A short post on the rover's deck holds up a satellite receiver and leads three 3 mm cables down inside, in rain and sun. From its lower end, it slips over a foot spigot 21.7 mm across that reaches up to 38 mm, is 175 mm long to the head's seat, and takes a head spigot of 21.6 that reaches down to 145; an M5 thumb screw at 25 mm and a 2.9 mm tapping screw at 159 come from the rear, and the cables enter through two grommets for 10 mm holes, two cables from the front and one from the left. Someone may push on the receiver, 267 mm up, with 100 N, and 20 posts are made a year.

Both spigots suit a 22 mm bore, and 25 x 1.5 mm tube in 6063-T6 has just that, so the piece is stock tube, sawn to 175 mm, drilled in a jig and anodised against the weather.

The bending moment is largest just above the foot's spigot: 100 N x 229 mm = 22.9 N m, over 614 mm³, is 37 MPa. At the lower cable hole 14.5 N m over about 400 mm³ gives nearly the same, and even three times that at the hole's edge stays below the alloy's yield.

The cable holes sit at 137 mm in front and 122 mm on the left. Both end below the head's spigot, which would otherwise block them, and their different heights and sides keep them from weakening one section. The two screw holes, 5.5 mm at the foot and 3.2 at the head, go through the rear wall only. Both fall where a spigot backs the wall.

The part in build123d (millimetres):

```python
"""Mast tube."""

from build123d import *

UP = (Align.CENTER, Align.CENTER, Align.MIN)
CLEAR = {3: 3.4, 4: 4.5, 5: 5.5, 6: 6.6, 8: 9}
DECK = 553
MAST_TUBE = 25
MAST_WALL = 1.5
MAST_FOOT_THICK = 6
MAST_TOP = 734
MAST_KNOB_AT, HEAD_SCREW_BELOW = 584, 16
GROMMET_HOLE, GROMMETS_AT = 10, {180: 696, 270: 681}  # angle and height


def pierce(points, d, plane=Plane.XY, depth=30):
    """Round holes through the piece that is being built, to both sides of the plane."""
    with BuildPart(mode=Mode.PRIVATE) as holes:
        with Locations(*[plane.location * Pos(x, y) for x, y in points]):
            Cylinder(d / 2, 2 * depth)
    return holes.part


MAST_INSIDE = MAST_TUBE - 2 * MAST_WALL
TUBE_AT = DECK + MAST_FOOT_THICK
TUBE_LENGTH = MAST_TOP - TUBE_AT
TUBE_HOLES = [(0, MAST_KNOB_AT - TUBE_AT, CLEAR[5]), (0, TUBE_LENGTH - HEAD_SCREW_BELOW, 3.2), *((angle, z - TUBE_AT, GROMMET_HOLE) for angle, z in GROMMETS_AT.items())]  # angle, height, diameter

with BuildPart() as tube:
    Cylinder(MAST_TUBE / 2, TUBE_LENGTH, align=UP)
    Cylinder(MAST_INSIDE / 2, TUBE_LENGTH, align=UP, mode=Mode.SUBTRACT)
    add([Rot(0, 0, angle) * pierce([(0, z)], d, Plane.YZ.offset(10), 10) for angle, z, d in TUBE_HOLES], mode=Mode.SUBTRACT)

result = tube.part
```
